- Sets two ball bearings apart on a lift motor's shaft, and passes the locknut's squeeze from one inner ring to the other.
- Shaft: 40 mm, k5.
- Bearings: 40 × 68 × 15 mm, their facing sides 31 mm apart; the inner rings are 50 mm outside.
- Around it: a fixed housing bore of 63 mm.
- Squeeze: up to 10 kN. Speed: up to 2550 rpm.
- Damp air can reach it.
- 12 a year.

Squareness matters more than strength here, because end faces out of parallel would bend the shaft as the nut is tightened. A ring turned from tube, parted off and faced gives that cheaply.

The bore is 40.2 mm, so the ring slides over the shaft and leaves centring to the bearings. The outside is 48 mm. It stays within the 50 mm inner rings, so it cannot rub on seals or outer rings, and it runs 7.5 mm clear of the housing.

The length is the 31 mm between the bearings. Edges have 0.5 mm chamfers to clear burrs. That leaves about 400 mm² of end face, and 10 kN gives 25 MPa. Stainless 304 needs no plating, which would spoil the faces' accuracy.

The model, in build123d:

```python
"""Bearing spacer."""

from build123d import *

LEAD = 0.5  # lead-in chamfer
BEARING_W = 15
BEARING_ZS = (160, 206)
SPACER = (20.1, 24, BEARING_ZS[1] - BEARING_ZS[0] - BEARING_W)


def turned(outside, inside=()):
    """A body of revolution about z between two half sections."""
    with BuildPart() as part:
        with BuildSketch(Plane.XZ):
            Polygon(*outside, *reversed(inside or [(0, outside[0][1]), (0, outside[-1][1])]), align=None)
        revolve(axis=Axis.Z)
    return part.part


def bush(inner, outer, length):
    """Outer and inner half section of a chamfered ring."""
    return [[(r + lead, 0), (r, LEAD), (r, length - LEAD), (r + lead, length)] for r, lead in ((outer, -LEAD), (inner, LEAD))]


result = turned(*bush(*SPACER))
```
